- Sits between an adjusting cone and its locknut on a pedal spindle. Tightening the nut must not turn the cone.
- Datum: the spindle's axis.
- Spindle: M8 x 1 thread with one keyway, 2.5 mm wide, its flat floor 2.6 mm from the axis.
- Cone's end: hexagon, 12 mm across flats, 13.9 mm over corners.
- Locknut: 13 mm across flats.
- Along the axis there is room for 2 mm.
- A dust cap turns round it, 16.8 mm inside.
- Load: clamping by the nut, and the nut's friction as a twist.
- Greased, behind the cap.
- Quantity: 40,000 a year.

The nut's friction ends up on one small tab, so the washer is stamped from hardened spring steel strip, 1 mm thick. One stroke of a compound die pierces and blanks it; tumbling takes off the burr. Blackening is enough in grease.

The outside is 14 mm, which covers the cone's corners and clears the cap. The 8.4 mm hole slides over the thread. Its tab is 2.1 mm wide, about twice the thickness, so that it shears cleanly. It has 0.2 mm of play on each side of the keyway.

The tab ends 2.85 mm from the axis: 1.15 mm inside the thread's outline, and 0.25 mm off the keyway's floor. Its tip corners are rounded to 0.5 mm and its roots to 0.3 mm, which eases the stress where it bends.

The model, in OpenSCAD:

```openscad
// Keyed washer.

$fn = 96;

WASHER_D = 14;
WASHER_HOLE = 8.4;
WASHER_T = 1;
TAB_W = 2.1;
TAB_X = 2.85;
TAB_R = 0.5;
TAB_ROOT_R = 0.3;

module tab() {
    offset(r = TAB_R)
        offset(delta = -TAB_R)
            translate([TAB_X, -TAB_W / 2])
                square([WASHER_D, TAB_W]);
}

module hole() {
    offset(r = TAB_ROOT_R)
        offset(delta = -TAB_ROOT_R)
            difference() {
                circle(d = WASHER_HOLE);
                tab();
            }
}

module washer() {
    linear_extrude(height = WASHER_T)
        difference() {
            circle(d = WASHER_D);
            hole();
        }
}

washer();
```
